The hull's side of a hand-tightened arm coupling on a drone; 3,000 a year. Datum: end face of the hull's stub, z outward.

- Stub: 46 mm outside; bore 44 mm at the mouth, narrowing 0.6 degrees a side over 22 mm. Four 2.5 mm rivet holes at z = -16, at the top, bottom and both sides.
- Arm's plug: a cone of 12 degrees a side, 39.6 mm across at z = 14 and 4.5 mm long. Behind it an O-ring, 34 x 2 mm, sits in a 34.4 mm groove at z = 7.1 to 9.5. A 35.3 mm spigot follows, narrowing to 34.93 mm at z = -8, with a 3 mm long cone, also of 12 degrees a side, at its tip, ending at z = -11. A slot 4.2 mm wide and 8 mm long opens at the top of the tip.
- Union collar: M45 x 2, with a plain skirt of 45.5 mm bore over its first 4.5 mm, at z = 1.5 to 6, that must drag on a 42 x 2 mm O-ring.
- Three-pole connector, 21 x 9 mm, its back at z = -11.5.
- Load: 10.8 N m of bending from the rotor, with about 350 N of pull from the collar. No play.
- Wet outside, dry behind.

Bending without play calls for two cones far apart, so the socket has one at its mouth and one at its floor. About 21 mm apart, they carry 10.8 N m as some 500 N each.

It is moulded in PA6-GF30, which gives cones, key and connector seat in one shot. The M45 x 2 thread and the 42.2 mm groove for the drag ring are turned afterwards on the 13.5 mm nose. The nose ends 0.5 mm short of the plug's flange, so the cones seat first.

A 1 mm shoulder stops the part on the stub, and a 22 mm sleeve follows the stub's taper with 0.15 mm of glue. Four 2.5 mm rivet holes back up the bond. They open into the dry hull behind the bulkhead, so the blind rivets are set in sealant, which also fills their cores.

A 1.5 mm bulkhead closes the bore. The connector is potted in a holder on it, which closes the hull behind the joint. A key 4 mm wide at the top sets the arm's angle. A groove behind the tip's cone thins the heavy corner there.

The model, in OpenSCAD:

```openscad
// Socket.

$fn = 192;
eps = 0.01;

DRAFT = 0.6;
STUB_TIP_D = 46;
STUB_END = 315;
STUB_TIP_WALL = 1;
THREAD_D = 45;
NOSE_L = 13.5;
SHOULDER_T = 1;
SOCKET_L = 22;
// the flange stays off the nose by the gap
CONE = 12;
SEAT_D = 39.6;
SEAT_L = 4.5;
SEAT_GAP = 0.5;
TIP_L = 3;
SPIGOT_D = 35.3;
SPIGOT_L = 25;
SPIGOT_PLAY = 0.6;
SLEEVE_PLAY = 0.3;
LEAD_IN = 0.5;
ROOT_R = 0.8;
SOCKET_CORING = [1.1, 4];  // width and depth of a groove behind the tip's cone
KEY_W = 4;
KEY_H = 2;
KEY_L = 8;
GLAND_L = 2.4;
LOCK_GROOVE = [42.2, 2, 5];  // diameter, start and end
BULKHEAD_T = 1.5;
HOLDER_WALL = 1.2;
SOCKET_HOLDER_H = 6;
RIVET_GRIP = 3;
RIVET_HOLE_D = 2.5;
STUB_RIVET_AT = 299;
RIVET_ANGLES = [0, 90, 180, 270];
MR_W = 21;
MR_H = 9;
MR_PLAY = 0.3;
MR_WINDOW = [17.5, 5.5];

slope = tan(DRAFT);
taper = tan(CONE);

FLANGE_Z = NOSE_L + SEAT_GAP;
SOCKET_D = STUB_TIP_D - 2 * STUB_TIP_WALL - SLEEVE_PLAY;
STUB_RIVET_R = STUB_TIP_D / 2 + (STUB_END - STUB_RIVET_AT) * slope;
GLAND_R = SEAT_D / 2 - SEAT_L * taper;
NECK_R = SPIGOT_D / 2 - (SPIGOT_L - TIP_L - SEAT_L) * slope;  // where the tip's cone begins
SOCKET_FLOOR = FLANGE_Z - SPIGOT_L - SEAT_GAP;

back = SOCKET_FLOOR - BULKHEAD_T;
bore = (SPIGOT_D + SPIGOT_PLAY) / 2;

// Points of an arc about a centre, from one angle to another.
function arc(centre, radius, from, to, steps = 16) =
    [for (i = [0:steps]) let (a = from + (to - from) * i / steps)
        centre + radius * [cos(a), sin(a)]];

// A bar with round ends from z0 up to z1, which widens toward z1 by the draft.
module oblong(size, z0, z1, draft = 0) {
    hull()
        for (side = [-1, 1])
            translate([side * (size[0] - size[1]) / 2, 0, z0])
                cylinder(h = z1 - z0, r1 = size[1] / 2, r2 = size[1] / 2 + (z1 - z0) * tan(draft));
}

// Half the section of the holder's sleeve, with the fillet at its root.
module holder_section() {
    foot = (MR_H + MR_PLAY) / 2 + SOCKET_HOLDER_H * slope + HOLDER_WALL;
    centre = [foot - ROOT_R * slope + ROOT_R / cos(DRAFT), SOCKET_FLOOR + ROOT_R];
    polygon(concat(
        [[0, SOCKET_FLOOR - eps], [centre[0], SOCKET_FLOOR - eps]],
        arc(centre, ROOT_R, 270, 180 + DRAFT),
        [[foot - SOCKET_HOLDER_H * slope, SOCKET_FLOOR + SOCKET_HOLDER_H],
         [0, SOCKET_FLOOR + SOCKET_HOLDER_H]]));
}

// The sleeve on a bulkhead in which a three-pole plug is potted.
module holder() {
    span = MR_W - MR_H;
    for (side = [-1, 1])
        translate([side * span / 2, 0, 0])
            rotate_extrude() holder_section();
    rotate([90, 0, 90])
        linear_extrude(height = span, center = true) {
            holder_section();
            mirror([1, 0]) holder_section();
        }
}

module holder_pockets() {
    oblong([MR_W + MR_PLAY, MR_H + MR_PLAY], SOCKET_FLOOR, SOCKET_FLOOR + SOCKET_HOLDER_H + eps, DRAFT);
    oblong(MR_WINDOW, back - eps, SOCKET_FLOOR + eps);
}

// The key that sets the arm's angle.
module key() {
    foot = [KEY_W, 1.5 * KEY_H];
    height = KEY_L - LEAD_IN + eps;
    less = 2 * height * slope;
    translate([0, bore - KEY_H / 2, SOCKET_FLOOR - eps])
        linear_extrude(height = height, scale = [1 - less / foot[0], 1 - less / foot[1]])
            square(foot, center = true);
}

module socket_holes() {
    for (angle = RIVET_ANGLES)
        rotate([0, 0, angle])
            translate([SOCKET_D / 2, 0, STUB_RIVET_AT - STUB_END])
                rotate([0, 90, 0])
                    cylinder(h = 2 * RIVET_GRIP, d = RIVET_HOLE_D, center = true);
}

module socket_shell() {
    inside = STUB_RIVET_R - RIVET_GRIP + 0.15;
    tail = SOCKET_D / 2 - SOCKET_L * slope;
    gland = FLANGE_Z - SEAT_L;
    tip = FLANGE_Z - SPIGOT_L + TIP_L;
    width = SOCKET_CORING[0];
    depth = SOCKET_CORING[1];
    throat = gland - GLAND_L - GLAND_R + bore;
    waist = bore - (throat - tip) * slope;
    floor_r = NECK_R - (TIP_L + SEAT_GAP) * taper;
    corner = [floor_r + SEAT_GAP * taper - SEAT_GAP / cos(CONE), SOCKET_FLOOR + SEAT_GAP];
    rotate_extrude()
        polygon(concat(
            [[0, back],
             [inside - width - 2 * depth * slope, back],
             [inside - width - depth * slope, back + depth],
             [inside - depth * slope, back + depth],
             [inside + (back + SOCKET_L) * slope, -SOCKET_L],
             [tail - LEAD_IN, -SOCKET_L],
             [tail, LEAD_IN - SOCKET_L],
             [SOCKET_D / 2, 0],
             [STUB_TIP_D / 2, 0],
             [STUB_TIP_D / 2 - slope, SHOULDER_T],
             [THREAD_D / 2, SHOULDER_T],
             [THREAD_D / 2, NOSE_L - 1],
             [THREAD_D / 2 - 1, NOSE_L],
             [SEAT_D / 2 - SEAT_GAP * taper, NOSE_L],
             [GLAND_R, gland],
             [GLAND_R - GLAND_L * slope, gland - GLAND_L],
             [bore, throat],
             [waist, tip + (waist - NECK_R) / taper]],
            arc(corner, SEAT_GAP, -CONE, -90),
            [[0, SOCKET_FLOOR]]));
}

module lock_groove() {
    translate([LOCK_GROOVE[0] / 2, LOCK_GROOVE[1]])
        square([THREAD_D - LOCK_GROOVE[0] / 2, LOCK_GROOVE[2] - LOCK_GROOVE[1]]);
}

// Its shoulder meets the end of the stub at z = 0.
difference() {
    union() {
        socket_shell();
        holder();
        key();
    }
    holder_pockets();
    rotate_extrude() lock_groove();
    socket_holes();
}
```
